- Outer grip and strain relief of a mains plug that is pulled out by hand, often beside other cords.
- Datum: centre of the plug's mouth, z toward the cord.
- In front: a hard nylon shroud, 32.4 x 25.4 mm at its rear face, z = 22. Two lugs run back from it to z = 27.5, at y = ±9.2, 1.5 mm thick, with four 2.6 mm square windows. Nylon doesn't bond to the body.
- A latch box, 10.4 mm wide, reaches z = 30.5 on the -y side. Its outer face, at y = -12.7, must stay open to the thumb. The latch's pad, 5 mm wide, stands up to 2.2 mm proud of it from z = 20 to 27.5.
- Inside: a PVC block round the wires, up to 23 x 13.2 mm, ending at z = 51.5, and a PVC jacket 8 mm across. A 2 mm slot at y = 0 runs through the block from side to side, from z = 22 to 35.5, for the body to fill.
- Cord pull: 100 N, with repeated bending where the cord leaves.
- Limits: 36 x 31 mm across, z = 90 at the end.
- Yearly need: 200,000.

Bending at the cord and a bond to the jacket both point to PVC, insert moulded over the shroud's lugs, the inner block and the cord. The mould parts through the cord's axis.

PVC won't stick to nylon, so it flows through the four lug windows. At 100 N they bear 100 / (4 x 2.6 x 1.5) = 6.4 MPa.

The head continues the shroud's 32.4 x 25.4 mm outline, flush with the latch box, and leaves the pad free. Its shoulders round off with a 12 mm radius into a grip of 22 x 16 mm at z = 41. The grip swells to 20.5 mm high at z = 51, so fingers have something to pull against.

The tail tapers from 16 to 12 mm and ends at z = 72. Three rings of four slots let it bend along its length, while 3 mm spines between the slots carry the pull.

The model, in FreeCAD:

```python
"""Plug body."""

import FreeCAD as App
import Part
from FreeCAD import Vector
from math import radians, sin, tan

DRAFT, SOFT_DRAFT = 0.6, 1  # on the hard mouldings, and on the PVC ones
EARTH_OFFSET = 8
SHROUD, SHROUD_L, RIM_EDGE = (32.4, 25.4, 4.5), 22, 0.3
LUG_W, LUG_T, LUG_L, LUG_Y = 21, 1.5, 5.5, 9.2  # lugs that key the body
LUG_WINDOW, LUG_WINDOW_X, LUG_WINDOW_Z = 2.6, 7.6, 24.4
PANEL_W, PANEL_TO, PANEL_Y = 10.4, 30.5, SHROUD[1] / 2
BOX_Y = 7.7
NOSE = (28, 20, 4)
EDGE = 0.6
PLUG_INNER = [(SHROUD_L, 23, 13.2, 1.2), (32, 23, 13.2, 1.2), (39, 14.5, 11.5, 3), (44, 13, 11, 3), (49, 14.5, 13, 3), (51.5, 9, 9, 4)]
PLUG_WEB = (2, 13.5)
SPRUE_D, SCAR_H = 3, 0.12
PLUG_SPRUE = (PLUG_INNER[0][1] / 2, -EARTH_OFFSET / 2, 29)
HEAD_END, HEAD_CORNER, PLUG_END, CONNECTOR_END = 37.5, 12, 72, 78
PLUG_GRIP = [(33, 22, 17.5, 3), (37, 22, 16.5, 3), (41, 22, 16, 3), (45, 22, 17, 3), (48.5, 22.5, 19.5, 3),
             (51, 22.3, 20.5, 3), (52.8, 20.5, 19, 3), (54, 17, 16, 3), (55, 12, 12, 3)]
TAIL_D, TAIL_TIP_D, TAIL_SLOTS, TAIL_PITCH, TAIL_SLOT_W, SPINE = 16, 12, 3, 3.8, (1, 2), 3
CORD_D = 8
JACKET_FROM = 45


def rounded(points, radii):
    """A closed wire around these corners, each with its own radius."""
    corners = []
    for i, (p, r) in enumerate(zip(points, radii)):
        back = (points[i - 1] - p).normalize()
        ahead = (points[(i + 1) % len(points)] - p).normalize()
        half = back.getAngle(ahead) / 2
        middle = (back + ahead).normalize()
        reach = r / tan(half)
        corners.append((p + back * reach, p + middle * (r / sin(half) - r), p + ahead * reach))
    edges = []
    for i, corner in enumerate(corners):
        if radii[i] > 0:
            edges.append(Part.Arc(*corner).toShape())
        edges.append(Part.LineSegment(corner[2], corners[(i + 1) % len(corners)][0]).toShape())
    return Part.Wire(edges)


def drafted(outline, start, end):
    """A prism that has this outline at z = start and narrows with draft to z = end."""
    w, h, r = outline
    sections = []
    for z in (start, end):
        inset = tan(radians(DRAFT)) * (z - start)
        x, y = w / 2 - inset, h / 2 - inset
        points = [Vector(-x, -y, z), Vector(x, -y, z), Vector(x, y, z), Vector(-x, y, z)]
        sections.append(rounded(points, [max(r - inset, 0)] * 4))
    return Part.makeLoft(sections, True, True)


def lofted(rows, ruled=False, across=False):
    """A body through rows, drafted for a mould that opens along y or, across, along x."""
    sections = []
    for z, w, h, r in rows:
        w, h = (h, w) if across else (w, h)
        top = w / 2 - h / 2 * tan(radians(SOFT_DRAFT))
        points = [(w / 2, 0), (top, h / 2), (-top, h / 2), (-w / 2, 0), (-top, -h / 2), (top, -h / 2)]
        row = rounded([Vector(x, y, 0) for x, y in points], [0, r, r, 0, r, r])
        row.Placement = App.Placement(Vector(0, 0, z), App.Rotation(Vector(0, 0, 1), 90 if across else 0))
        sections.append(row)
    return Part.makeLoft(sections, True, ruled, False, 8)


def turned(points):
    """A ring or a cone about z, from its (radius, z) profile."""
    profile = [Vector(x, 0, z) for x, z in points]
    return Part.Face(Part.makePolygon(profile + profile[:1])).revolve(Vector(0, 0, 0), Vector(0, 0, 1), 360)


def shroud_outside():
    """The lugs and the latch's box, which reach into the body."""
    lug = drafted((LUG_W, LUG_T, 0), SHROUD_L, SHROUD_L + LUG_L)
    lugs = lug.translated(Vector(0, -LUG_Y, 0)).fuse(lug.translated(Vector(0, LUG_Y, 0)))
    for x in (-LUG_WINDOW_X, LUG_WINDOW_X):
        corner = Vector(x - LUG_WINDOW / 2, -SHROUD[1] / 2, LUG_WINDOW_Z - LUG_WINDOW / 2)
        lugs = lugs.cut(Part.makeBox(LUG_WINDOW, SHROUD[1], LUG_WINDOW, corner))
    # the latch's panel at the shroud's full height
    panel = Part.makeBox(PANEL_W, RIM_EDGE, PANEL_TO - SHROUD_L, Vector(-PANEL_W / 2, -PANEL_Y, SHROUD_L))
    # and runs on as a box that keeps the melt out
    box = drafted((PANEL_W, PANEL_Y - BOX_Y, 0.1), SHROUD_L, PANEL_TO).translated(Vector(0, -(PANEL_Y + BOX_Y) / 2, 0))
    return lugs.fuse(panel).fuse(box)


def jacket():
    """The straight end of the jacket that lies in a mould."""
    return Part.makeCylinder(CORD_D / 2, CONNECTOR_END - JACKET_FROM, Vector(0, 0, JACKET_FROM))


def web(start, thickness, length):
    """A slot from side to side, which parts the earth's termination from the pair's."""
    low, high = start - length + thickness / 2, start + length - thickness / 2
    sections = []
    for x in (-NOSE[0] / 2, 0, NOSE[0] / 2):
        r = thickness / 2 + abs(x) * tan(radians(SOFT_DRAFT))
        sections.append(Part.Wire([
            Part.LineSegment(Vector(x, r, low), Vector(x, r, high)).toShape(),
            Part.Arc(Vector(x, r, high), Vector(x, 0, high + r), Vector(x, -r, high)).toShape(),
            Part.LineSegment(Vector(x, -r, high), Vector(x, -r, low)).toShape(),
            Part.Arc(Vector(x, -r, low), Vector(x, 0, low - r), Vector(x, r, low)).toShape(),
        ]))
    return Part.makeLoft(sections, True, True)


def plug_inner_outside():
    return lofted(PLUG_INNER, ruled=True, across=True).cut(web(SHROUD_L, *PLUG_WEB))


def scar(sprue):
    """What trimming leaves of an inner mould's sprue; the body closes over it."""
    x, y, z = sprue
    return Part.makeCylinder(SPRUE_D / 2, 2 * SCAR_H, Vector(x - SCAR_H, y, z), Vector(1, 0, 0))


def tail(start, end):
    """The strain relief: a cone with rings of four slots."""
    cone = turned([(0, start), (TAIL_D / 2, start), (TAIL_TIP_D / 2, end - EDGE), (CORD_D / 2, end), (0, end)])
    spines = Part.makeBox(SPINE, 2 * TAIL_D, 2 * end, Vector(-SPINE / 2, -TAIL_D, -end)).fuse(
        Part.makeBox(2 * TAIL_D, SPINE, 2 * end, Vector(-TAIL_D, -SPINE / 2, -end))
    )
    for k in range(TAIL_SLOTS):
        z = end - TAIL_PITCH * (k + 1)
        ring = turned([(CORD_D / 2, z - TAIL_SLOT_W[0] / 2), (TAIL_D / 2, z - TAIL_SLOT_W[1] / 2),
                       (TAIL_D / 2, z + TAIL_SLOT_W[1] / 2), (CORD_D / 2, z + TAIL_SLOT_W[0] / 2)])
        cone = cone.cut(ring.cut(spines))
    return cone


def plug_body_outside():
    # the round shoulders behind the shroud
    side = -SHROUD[1] / 2
    plans = []
    for y in (0, side):
        inset = -y * tan(radians(SOFT_DRAFT))
        x, z, r = SHROUD[0] / 2 - inset, HEAD_END - inset, HEAD_CORNER - inset
        points = [Vector(-x, y, 0), Vector(x, y, 0), Vector(x, y, z), Vector(-x, y, z)]
        plans.append(rounded(points, [0, 0, r, r]))
    half = Part.makeLoft(plans, True, True)
    rim = [e for e in half.Edges if all(v.Y < side + 0.01 for v in e.Vertexes) and e.CenterOfMass.z > 1]
    behind = Part.makeBox(2 * SHROUD[0], 2 * SHROUD[1], HEAD_END, Vector(-SHROUD[0], -SHROUD[1], SHROUD_L))
    half = half.makeFillet(SHROUD[2], rim).common(behind)
    head = half.fuse(half.mirror(Vector(0, 0, 0), Vector(0, 1, 0))).removeSplitter()
    return head.fuse(lofted(PLUG_GRIP)).fuse(tail(PLUG_GRIP[-3][0], PLUG_END))


result = (
    plug_body_outside()
    .cut(shroud_outside())
    .cut(plug_inner_outside())
    .cut(scar(PLUG_SPRUE))
    .cut(jacket())
    .removeSplitter()
)
Part.show(result)
```
